The reduction gears of a portable roof seamer run in a greased room that is open at the top. An oval boss covers most of it, and a sheet cover lies over the rest. This part has to close what remains open, so that grease stays in and rain and grit stay out.

Positions are measured along the centre line from the sheet cover's front.

- Gear head, top face: 44 mm wide, from 1.5 to 98.
- Boss standing on it: 38 mm wide with round ends centred at 36 and 73.
- Gear room: radius 21 mm about 36, so a 2 mm crescent stays open beside the boss.
- Reduction gear in that room: its teeth are 16 mm wide, reach out to radius 20.6 mm and end 0.5 mm below the head's face. Its shaft can rise by 0.3 mm.
- Cover: its inside is 1.0 mm above the head's face. Its opening leaves 0.5 mm all round the boss.
- The cover comes off for service and must go back on without adhesive.
- Contact with lithium grease.
- Quantity: 400 a year.

The gap is 1.0 mm, but sheet metal varies, so the seal must be soft enough to follow it. Closed-cell foam that stands grease does this at little force. At 1.5 mm thick it is squeezed by a third when the cover goes on, and that alone holds it in place.

The outline follows the head's face 0.2 mm inside its edge, 43.6 mm wide, with 2 mm corners. The opening is 0.2 mm smaller than the boss all round, so the foam hugs the boss and closes the cover's 0.5 mm gap from below. Beside the boss a strip 3 mm wide remains, which spans the 2 mm crescent and rests on the thin wall outside it.

Over the crescent nothing holds the foam up. The cover can push it down there by the whole 0.5 mm of squeeze, onto the turning teeth, which would wear it away and shed crumbs into the grease. With the shaft risen, teeth 16 mm wide come to 0.2 mm below the face, 0.3 mm into the foam's way. The gear's designer is therefore asked to cut them back at the top from 16 to 15 mm, so that they end 1.5 mm below the face. With the shaft risen, 0.7 mm then stays clear, and the pressure on the teeth's flanks grows by only 3%. The gasket's own shape suits the shorter teeth as it is, but it must not be fitted over a gear with 16 mm teeth.

The part is a flat outline of one thickness, so it is cut from sheet with a knife plotter. At 400 a year that needs no cutting die. It must not be laser cut: the usual closed-cell foams that stand grease, NBR/PVC and neoprene, contain chlorine and give off hydrogen chloride in the beam.

CAD program (build123d, mm):

```python
"""Head gasket."""

from build123d import *

LENGTH, PITCH = 300, 76
MID = LENGTH / 2
STATIONS = [MID + (k - 1.5) * PITCH for k in range(4)]
BODY_W = 44
BODY_END = 1.5
HEAD_END = 98
GASKET_T = 1.5
GASKET_HUG = 0.2
BOSS_R = 19
BOSS_REAR = 73
UP = (0, 0, 1)


def head_outline(grow=0):
    """The gear head's top face."""
    with BuildSketch() as outline:
        with Locations((0, (BODY_END + HEAD_END) / 2)):
            Rectangle(BODY_W + 2 * grow, HEAD_END - BODY_END + 2 * grow)
    return outline.sketch


def boss_outline(grow=0):
    with BuildSketch() as outline:
        with Locations((0, (STATIONS[0] + BOSS_REAR) / 2)):
            SlotCenterToCenter(BOSS_REAR - STATIONS[0], 2 * (BOSS_R + grow), rotation=90)
    return outline.sketch


def gasket_outline():
    with BuildSketch() as outline:
        add(head_outline(-GASKET_HUG))
        fillet(outline.vertices(), 2)
        add(boss_outline(-GASKET_HUG), mode=Mode.SUBTRACT)
    return outline.sketch


with BuildPart() as gasket:
    extrude(gasket_outline(), GASKET_T, dir=UP)

result = gasket.part
```
